The removable deck of a snow robot closes a hull full of electronics. Datum: x from the middle, y rearward from the nose, in mm.

- The deck is 430 wide and starts at y 150.
- It covers two wall edges, each 6.35 thick, with outer faces at x ±215.
- In front it covers a flange that ends at y 184. At the rear it covers one from y 965 to a bend that starts at y 1002.
- M6 screws pass at x 0 and ±80, at y 167 and y 982. Each has a washer between deck and flange, 12 across and 1.6 thick, which sets the gap.
- Blocks inside the walls hold the deck at the same 1.6 above the wall edges.
- Meltwater, −30 to +40 °C; the deck comes off for battery work.
- Two a year.

The washers and blocks already fix the gap at 1.6 mm, so the seal carries no clamping force and can be soft. That matters on cut and bent edges that are not quite level. I use closed-cell foam, 2.5 mm thick, squeezed by about a third.

It is one laser-cut frame, with no joints at the corners. Along the walls it can only be as wide as the plate edge, so the strips are 6.15 mm. That is thin to handle, and the frame has to be stuck to the deck before fitting. Over the flanges it widens to 34 mm in front and 37 mm behind, and stops where the rear bend begins to fall away.

Six 12.5 mm holes let the washers lie in the foam and touch metal on both sides.

The part in build123d (millimetres):

```python
"""Deck gasket."""

import math
from build123d import *

T5 = 4.76
T6 = 6.35
HULL_HALF, HULL_LENGTH = 215, 1015
HULL_IN = HULL_HALF - T6
BELLY_Z, DECK_TOP = 112, 464
FLOOR_Z, DECK_Z = BELLY_Z + T5, DECK_TOP - T6
GASKET_T, GASKET_GAP = 2.5, 1.6  # closed-cell foam, squeezed to the height of the washers that lie in it
RIM_Z = DECK_Z - GASKET_GAP
BEND_R, FLANGE, FLANGE_SCREW = 8, 50, 33
BROW_Z, CHIN_Z = 399, 305  # the upright face of the nose
UPPER_SLOPE, LOWER_SLOPE = 23, 41  # from level, from upright
NOSE_TOP_Y = (RIM_Z - BROW_Z) / math.tan(math.radians(UPPER_SLOPE))
NOSE_FOOT_Y = (CHIN_Z - BELLY_Z + T5) * math.tan(math.radians(LOWER_SLOPE))
NOSE = [(NOSE_TOP_Y + FLANGE, RIM_Z), (NOSE_TOP_Y, RIM_Z), (0, BROW_Z), (0, CHIN_Z), (NOSE_FOOT_Y, BELLY_Z - T5), (NOSE_FOOT_Y + FLANGE, BELLY_Z - T5)]
REAR = [(HULL_LENGTH - FLANGE, FLOOR_Z), (HULL_LENGTH, FLOOR_Z), (HULL_LENGTH, RIM_Z), (HULL_LENGTH - FLANGE, RIM_Z)]
DECK_FRONT = 150
FLANGE_X = (-80, 0, 80)
NOSE_RIM_SCREWS = [(x, NOSE_TOP_Y + FLANGE_SCREW) for x in FLANGE_X]
REAR_SCREWS = [(x, HULL_LENGTH - FLANGE_SCREW) for x in FLANGE_X]


def holes(points, d):
    """Round holes in the open sketch."""
    with Locations(*points):
        Circle(d / 2, mode=Mode.SUBTRACT)


WASHER = {6: (6.4, 12, 1.6), 8: (8.4, 16, 1.6), 10: (10.5, 20, 2)}  # ISO 7089

front, rear = NOSE[0][0], REAR[0][0]
with BuildPart() as gasket:
    with BuildSketch():
        with Locations((0, (DECK_FRONT + HULL_LENGTH - BEND_R - T5) / 2)):
            RectangleRounded(2 * HULL_HALF, HULL_LENGTH - BEND_R - T5 - DECK_FRONT, 2)
        with Locations((0, (front + rear) / 2)):
            RectangleRounded(2 * HULL_IN + 0.4, rear - front, 3, mode=Mode.SUBTRACT)
        holes(NOSE_RIM_SCREWS + REAR_SCREWS, WASHER[6][1] + 0.5)
    extrude(amount=GASKET_T)

result = gasket.part
```
